This gear is the last step of a toy's lifting drive. It sits fixed on a 3 mm knurled shaft and must turn at a quarter of its pinion's speed, 5 rpm. The pinion has 10 teeth of module 0.7 with a profile shift of +0.3, and runs 17.55 mm from the shaft.

Distances along the shaft count from the gearbox's middle plane. The pinion's teeth reach from 4.6 to 12.3 mm. A bearing boss, 6.4 mm across, stands at 12.55 mm. On the other side lies the motor: a 20 mm cylinder with flats 7.5 mm from the middle plane, its axis in that plane and 12 mm below the shaft. The gear overlaps it and must not touch. The torque reaches 160 N mm, when a clutch slips. Greased once, for life; 200,000 a year.

A quarter of the speed means 40 teeth. Their profile shift is −0.3, which balances the pinion's and keeps the centre distance at the nominal 17.5 mm plus 0.05 mm of play.

The teeth run from 8.3 to 12.1 mm, so they clear the motor's flat by 0.8 mm. At 160 N mm a tooth carries 160 / 14 = 11.4 N. With a form factor of 0.35 that is 11.4 / (3.8 × 0.7 × 0.35) = 12 MPa, which acetal takes.

Behind the rim the gear is dished to a 1.9 mm web, about as thick as the rim, so that it cools evenly and stays round. The hub is longer than the teeth, from 6.6 to 12.35 mm, for a firm press fit on the knurl. It can reach past the motor's flat because the can curves away there. Its other end leaves 0.2 mm to the bearing boss. The mould's pin gate sits on the hub.

CAD program (CadQuery, mm):

```python
"""Crank gear."""

import math
import cadquery as cq

SIDES = (-1, 1)


def polar(radius, degrees):
    return radius * math.cos(math.radians(degrees)), radius * math.sin(math.radians(degrees))


DRAFT = 0.7
STOUT_PRESS_BORE = 2.97
CRANK_MODULE = 0.7
CRANK_GEAR = 40
SHIFT = 0.3
CRANK_GEAR_FACES = (8.3, 12.1)


def flank(module, teeth, shift, backlash):
    """Radius and half the tooth's angle, from root to tip of a 20 degree involute."""
    pitch, pressure = module * teeth / 2, math.radians(20)
    base, root, tip = pitch * math.cos(pressure), pitch + module * (shift - 1.25), pitch + module * (shift + 1)
    involute = lambda r: math.tan(a := math.acos(min(base / r, 1))) - a
    half = (module * (math.pi / 2 + 2 * shift * math.tan(pressure)) - backlash) / 2 / pitch + involute(pitch)
    return [(r, math.degrees(half - involute(r))) for r in (root + (tip - root) * k / 4 for k in range(5))]


def toothed(workplane, module, teeth, shift=0, phase=0):
    """A spur gear's outline, with a tooth at the angle phase."""
    side = flank(module, teeth, shift, 0.12 * module)
    outline = workplane.moveTo(*polar(side[0][0], phase - side[0][1]))
    for middle in (phase + 360 * k / teeth for k in range(teeth)):
        rising, falling = ([polar(r, middle + s * half) for r, half in side] for s in SIDES)
        outline = (
            outline.spline(rising[1:], includeCurrent=True)
            .lineTo(*falling[-1])
            .spline(falling[-2::-1], includeCurrent=True)
        )
        if middle < phase + 360 * (teeth - 1.5) / teeth:
            outline = outline.lineTo(*polar(side[0][0], middle + 360 / teeth - side[0][1]))
    return outline.close()


front, back = CRANK_GEAR_FACES
floor = back - 1.9

gear = toothed(
    cq.Workplane("XY", origin=(0, 0, front)), CRANK_MODULE, CRANK_GEAR, -SHIFT, 185 + 180 / CRANK_GEAR
).extrude(back - front)
recess = cq.Workplane("XY", origin=(0, 0, front)).circle(22 / 2).extrude(floor - front, taper=3)
front_boss = (
    cq.Workplane("XY", origin=(0, 0, floor))
    .workplane(invert=True)
    .circle(6.4 / 2)
    .extrude(floor - (front - 1.7), taper=DRAFT)
)
back_boss = cq.Workplane("XY", origin=(0, 0, back)).circle(6.4 / 2).extrude(0.25, taper=DRAFT)
bore = cq.Workplane("XY", origin=(0, 0, 5)).circle(STOUT_PRESS_BORE / 2).extrude(14 - 5)

result = gear.cut(recess).union(front_boss).union(back_boss).cut(bore)
```
